Four posts join a drone's floor plate to the battery tray below it.

Requirements:
- The two plates are carbon laminate, 1.5 mm thick and parallel. Each has a 3.2 mm hole on the post's axis.
- The battery between them is 38 mm high and needs at least 4 mm more for its strap. Over 50 mm of gap would waste height.
- Four posts share 0.7 kg of battery and camera: 14 N of pull in a hard climb, and about 7 N sideways when the drone brakes.
- The tray must come off for repair with a hand tool. All the posts' screws are set with thread lock, and the arm hinges overhang the upper ones, so that a key doesn't reach them.
- Outdoor use. 1,200 posts a year.

A round post, turned from 6061 bar, is light and needs no tool of its own. I make it 44 mm long, which leaves 6 mm over the battery.

Each end has a blind M3 thread, 6.5 mm deep in an 8 mm hole, so a screw through either plate holds it. A smooth post would have nothing to hold it by: it could turn with the tray's screw, which then wouldn't come out. So it has two flats at mid-length, 4 mm apart and 6 mm long. The tray comes off with a 2 mm key and a 4 mm spanner. At 5 mm diameter, 1 mm of metal remains round the thread.

That tapped end is the most stressed section. The sideways share is 7 / 4 = 1.75 N. With both ends held by the plates, the moment is 1.75 × 22 = 39 N mm, and the tapped section's modulus of 10.7 mm³ gives under 4 MPa. Across the flats the modulus is 10.4 mm³, but the moment passes through zero at mid-length and reaches only 1.75 × 3 = 5 N mm at their ends. The pull is smaller still in effect. Both ends have a 0.3 mm chamfer.

Bare aluminium corrodes against the carbon plates in the wet, so the post is clear anodised, 10 µm thick, once the flats are cut and the ends tapped. The coat takes about 0.02 mm off the thread's pitch diameter, which a standard M3 screw leaves free. The steel screws still touch both carbon and thread; there the thread lock helps to keep the water out.

The model, in FreeCAD:

```python
"""Battery post, clear anodised after machining."""

import math
import FreeCAD as App
import Part
from FreeCAD import Vector

M2, M2_5, M3, M6_FINE = 2, 2.5, 3, 6
TAP_DRILL = {M2: 1.6, M2_5: 2.05, M3: 2.5, M6_FINE: 5.25}
TAP_DEPTH, DRILL_DEPTH = 6.5, 8  # blind tapped holes
DRILL_POINT = 118
EDGE = 0.3  # chamfer on both ends
POST_D, BATTERY_POST_L = 5, 44
FLATS_AF, FLATS_L = 4, 6  # hold the post with a spanner while the tray's screw is turned


def tapped_hole(size):
    """The room of a blind tapped hole, from z = 0 down."""
    core = TAP_DRILL[size] / 2
    point = core / math.tan(math.radians(DRILL_POINT / 2))
    down = Vector(0, 0, -1)
    thread = Part.makeCylinder(size / 2, TAP_DEPTH, Vector(0, 0, 0), down)
    drill = Part.makeCylinder(core, DRILL_DEPTH, Vector(0, 0, 0), down)
    tip = Part.makeCone(core, 0, point, Vector(0, 0, -DRILL_DEPTH), down)
    return thread.multiFuse([drill, tip]).removeSplitter()


diameter = POST_D
length = BATTERY_POST_L
size = M3

rod = Part.makeCylinder(diameter / 2, length)
rod = rod.makeChamfer(EDGE, [e for e in rod.Edges if isinstance(e.Curve, Part.Circle)])

hole = tapped_hole(size)
rod = rod.cut(hole.translated(Vector(0, 0, length)))
rod = rod.cut(hole.rotated(Vector(0, 0, 0), Vector(1, 0, 0), 180))

for s in (1, -1):
    x = s * (FLATS_AF + diameter) / 2
    corner = Vector(x - diameter / 2, -diameter / 2, (length - FLATS_L) / 2)
    rod = rod.cut(Part.makeBox(diameter, diameter, FLATS_L, corner))

result = rod.removeSplitter()
Part.show(result)
```
